This is the upper deck of a small six-legged walking robot. Each leg turns beneath it on a servo whose horn lies on the deck's upper face.

- Leg axes: (±54, 0) and (±30, ±69) mm from the centre. Middle legs point along X, corner legs outward at 45°.
- At each axis a 7 mm horn hub passes down through the deck. M2 × 6 screws sit 6.75 mm either side of the axis along the leg's direction. They come from below, with heads 0.8 mm high. Their nuts start 1.2 mm above the upper face and are 1.6 mm thick.
- A servo ear sweeps past 4.9 mm below the upper face.
- Loads: 0.18 N m peak and 4 N sideways at each horn; 50 g resting 45 mm in front of the centre.
- The controller below must be visible through the middle, over at least 20 × 50 mm.
- Indoor use. 1,000 a year. The shop can't mould anything over 60 mm.

The axes alone span 108 × 138 mm, far past the moulding limit, and everything that meets the deck is flat. So it is laser cut from acrylic sheet, with no tool to pay for.

The screws set the thickness: 6 − 1.2 − 1.6 leaves 3.2 mm, so 3 mm sheet fills the nuts. With the 0.8 mm heads it reaches 3.8 mm down, 1.1 mm clear of the servo's ear.

Each axis gets a lobe with a 7.3 mm hole for the hub and two 2.2 mm holes. A rounded nose, 7 mm wide, carries the outer screw and leaves 2.4 mm round its hole, except towards the hub's hole, where 2 mm remains. At peak torque each screw takes 0.18 N m / 13.5 mm = 13 N.

Scallops between the lobes take out sheet that no leg needs. The window is 69 mm long and nowhere narrower than 22 mm over the middle 50 mm. In front of it about 40 mm of deck remains for the payload.

The model, in OpenSCAD:

```openscad
// Top plate. Its lower face lies at Z = 0 and its upper face at Z = 3; the robot's front is towards -Y. Heights in Leg count from the floor.

$fn = 96;

SHEET = 3;  // all acrylic
M2_HOLE = 2.2;
HORN_PITCH = 13.5;
HUB_HOLE = 7.3;
MID_X = 54;
CORNER_X = 30;
CORNER_Y = 69;
CORNER_ANGLE = 45;
LOBE_FRONT = 5.5;
MID_LOBE = 29.6;
CORNER_LOBE = 33;
LOBE_R = 2;
NOSE_D = 7;
NOSE_BLEND = 3;
TOP_END_R = 30;  // scallops
TOP_SIDE_R = 26;
WINDOW_END = 34.5;
WINDOW_CORNER = [13, 25.5];
WINDOW_WAIST = [11.3, 17];
WINDOW_POINT = 17.5;
WINDOW_CORNER_R = 0.6;

// x, y, heading and lobe width; anticlockwise from above
LEGS = [
    [CORNER_X, -CORNER_Y, -CORNER_ANGLE, CORNER_LOBE],
    [MID_X, 0, 0, MID_LOBE],
    [CORNER_X, CORNER_Y, CORNER_ANGLE, CORNER_LOBE],
    [-CORNER_X, CORNER_Y, 180 - CORNER_ANGLE, CORNER_LOBE],
    [-MID_X, 0, 180, MID_LOBE],
    [-CORNER_X, -CORNER_Y, 180 + CORNER_ANGLE, CORNER_LOBE]
];

// Front corner of a lobe; s = -1 or 1 picks the side
function corner(leg, s) =
    let (a = leg[2], y = s * leg[3] / 2)
    [leg.x + LOBE_FRONT * cos(a) - y * sin(a),
     leg.y + LOBE_FRONT * sin(a) + y * cos(a)];

// Centre of the circle through three points
function centre(a, b, c) =
    let (p = b - a, q = c - a)
    a + [q.y * (p * p) - p.y * (q * q), p.x * (q * q) - q.x * (p * p)] / (2 * cross(p, q));

// Points of the arc from a through b to c, without c itself
function arc(a, b, c, steps = $fn / 2) =
    let (
        o = centre(a, b, c),
        r = norm(a - o),
        start = atan2(a.y - o.y, a.x - o.x),
        sweep = 2 * atan2(cross(b - a, c - b), (b - a) * (c - b))
    )
    [for (i = [0 : steps - 1])
        let (t = start + sweep * i / steps)
        o + r * [cos(t), sin(t)]];

// Arc of radius r from a to b that bulges to the left
function scallop(a, b, r) =
    let (
        d = b - a,
        sagitta = r - sqrt(r * r - d * d / 4)
    )
    arc(a, (a + b) / 2 + sagitta * [-d.y, d.x] / norm(d), b);

module at_lobes() {
    for (leg = LEGS)
        translate([leg.x, leg.y])
            rotate(leg[2])
                children();
}

module body() {
    points = [
        for (k = [0 : len(LEGS) - 1])
            let (
                leg = LEGS[k],
                following = LEGS[(k + 1) % len(LEGS)],
                r = sign(leg.x) == sign(following.x) ? TOP_SIDE_R : TOP_END_R
            )
            each concat([corner(leg, -1)], scallop(corner(leg, 1), corner(following, -1), r))
    ];
    offset(r = LOBE_R)
        offset(delta = -LOBE_R)
            polygon(points);
}

module outline() {
    offset(r = -NOSE_BLEND)
        offset(delta = NOSE_BLEND)
            union() {
                body();
                at_lobes()
                    translate([HORN_PITCH / 2, 0])
                        circle(d = NOSE_D);
            }
}

module window() {
    x = WINDOW_CORNER.x;
    y = WINDOW_CORNER.y;
    half = concat(
        arc([WINDOW_POINT, 0], WINDOW_WAIST, [x, y]),
        arc([x, y], [0, WINDOW_END], [-x, y]),
        arc([-x, y], [-WINDOW_WAIST.x, WINDOW_WAIST.y], [-WINDOW_POINT, 0])
    );
    offset(r = WINDOW_CORNER_R)
        offset(delta = -WINDOW_CORNER_R)
            polygon(concat(half, [for (p = half) -p]));
}

module holes() {
    circle(d = HUB_HOLE);
    for (s = [-1, 1])
        translate([s * HORN_PITCH / 2, 0])
            circle(d = M2_HOLE);
}

linear_extrude(height = SHEET)
    difference() {
        outline();
        window();
        at_lobes() holes();
    }
```
